Fixed ballast for the tail of a small underwater vehicle, to keep its weight low and stop it rolling over.
- Three equal pieces lie side by side round the bottom of a bay in the hull. Together they should weigh about 1.6 kg.
- The bay is 93 mm long and has an inside radius of 91.25 mm.
- The ribs at both ends of the bay have a bore of 160 mm. Each piece enters through that bore, and nothing may stand inside it afterwards, since the drive unit slides past.
- They stay in for life, in air that may be damp.
- The hull is aluminium, and the pieces are bedded on it in polyurethane.
- 120 pieces a year.

The bay is only 11.25 mm deep below the ribs, so the ballast has to be dense and shaped to the hull. Brass is heavy and stands damp air. Plate of 10 mm, cut by laser and pressed in a die to the bay's 91.25 mm radius, leaves 1.25 mm under the ribs' bore. The blank is only 75 mm long round the arc, and rolls would leave its ends flat.

Each piece is 82 mm long, with 5.5 mm free at each end for lowering it in, and covers 50° of arc. That gives about 61.7 cm³, or 0.53 kg, and three make 1.6 kg.

One piece covering the whole arc could not pass the 160 mm bore. A 50° piece is 77 mm wide and goes through easily. The shape is a plain curved rectangle without holes, because it is bedded in place. The polyurethane must cover the whole outer face, since brass that touches the aluminium would corrode the hull in damp air, and it must stay thinner than the 1.25 mm left under the bore.

The model, in FreeCAD:

```python
"""Keel plate. About the hull's axis, from the bottom round to port."""

import FreeCAD as App
import Part
from FreeCAD import Vector

HULL_R = 190.5 / 2
WALL = 4  # of the hull round the bay
BAY_R = HULL_R - WALL
KEEL_L, KEEL_T, KEEL_ARC = 82, 10, 50

profile = Part.Face(Part.makePolygon([
    Vector(-KEEL_L / 2, 0, -BAY_R),
    Vector(-KEEL_L / 2, 0, -BAY_R + KEEL_T),
    Vector(KEEL_L / 2, 0, -BAY_R + KEEL_T),
    Vector(KEEL_L / 2, 0, -BAY_R),
    Vector(-KEEL_L / 2, 0, -BAY_R),
]))
plate = profile.revolve(Vector(0, 0, 0), Vector(1, 0, 0), KEEL_ARC)

result = plate
Part.show(result)
```
